- Closes the viewing opening in a moulded ABS door of a laboratory instrument, so that staff can see a drip or a moving part with the door shut.
- It lies against the inside of the door's skin. Corners of the opening, in mm from its lower left one: (0, 0), (43, 0), (53, 8), (205, 8), (205, 117), (160, 117), (149, 110), (0, 110). They are rounded 5.
- A rim stands on the skin 4.4 outside the opening, with a 0.8 fillet at its foot. Free depth behind the skin: 14 mm.
- Loads: a push with a finger, and the door's slam.
- Now and then a splash of methanol or acetonitrile.
- 800 a year.

The pane needs to be see-through, stiff and light, with an outline that follows an odd opening. Acrylic sheet does this and leaves the laser with a finished edge. At 800 a year a flat blank needs no mould, and glass with these inner corners would be dear and could break in a slammed door.

The outline is the opening grown by 3.3 mm. That gives a glue land all round and stays 0.3 clear of the fillet at the rim's foot, so the pane lies flat on the skin. Its corners are rounded 3.

3 mm of thickness keeps the pane stiff under a finger across a 205 x 117 opening and well inside the free depth.

The trade-off is solvent: methanol and acetonitrile both craze acrylic, and first at the edge, where the laser leaves stress. So the blanks are annealed at 80 °C for two hours before they are glued. Splashes should be rare behind a shut door, and a spoilt pane is cheap, though it has to be cut out of its glue.

The part in build123d (millimetres):

```python
"""Door window, drawn in its place in the door: x runs to the right, y to the back, z up.

The opening's lower left corner lies at x = -123, z = 60, and the inside of the door's skin at y = 4.5.
"""

from build123d import *

DOOR_FRONT = 2
DOOR_WALL = 2.5
WINDOW = [(-123, 60), (-80, 60), (-70, 68), (82, 68), (82, 177), (37, 177), (26, 170), (-123, 170)]
PANE_T, PANE_LAP = 3, 4
ADD = Mode.ADD


def anticlockwise(points):
    return points if sum(a[0] * b[1] - b[0] * a[1] for a, b in zip(points, points[1:] + points[:1])) > 0 else points[::-1]


def grown(points, by):
    """The polygon with each side moved outward."""
    points, out = anticlockwise(list(points)), []
    for a, b, c in zip(points[-1:] + points, points, points[1:] + points[:1]):
        m, n = (Vector(q[1] - p[1], p[0] - q[0]).normalized() for p, q in ((a, b), (b, c)))
        out.append(tuple(Vector(b) + (m + n) * (by / (1 + m.dot(n))))[:2])
    return out


def outline(points, r=0):
    with BuildSketch() as sketch:
        Polygon(*anticlockwise(list(points)), align=None)
        if r:
            fillet(sketch.vertices(), r)
    return sketch.sketch


def front(y):
    """The plane at y, seen from the front: x, z. It extrudes toward the viewer."""
    return Plane.XZ.offset(-y)


def prism(points, plane, depth, mode=ADD, r=0):
    extrude(plane * outline(points, r), depth, dir=plane.z_dir, mode=mode)


with BuildPart() as pane:
    prism(grown(WINDOW, PANE_LAP - 0.7), front(DOOR_FRONT + DOOR_WALL), -PANE_T, r=3)

result = pane.part
```
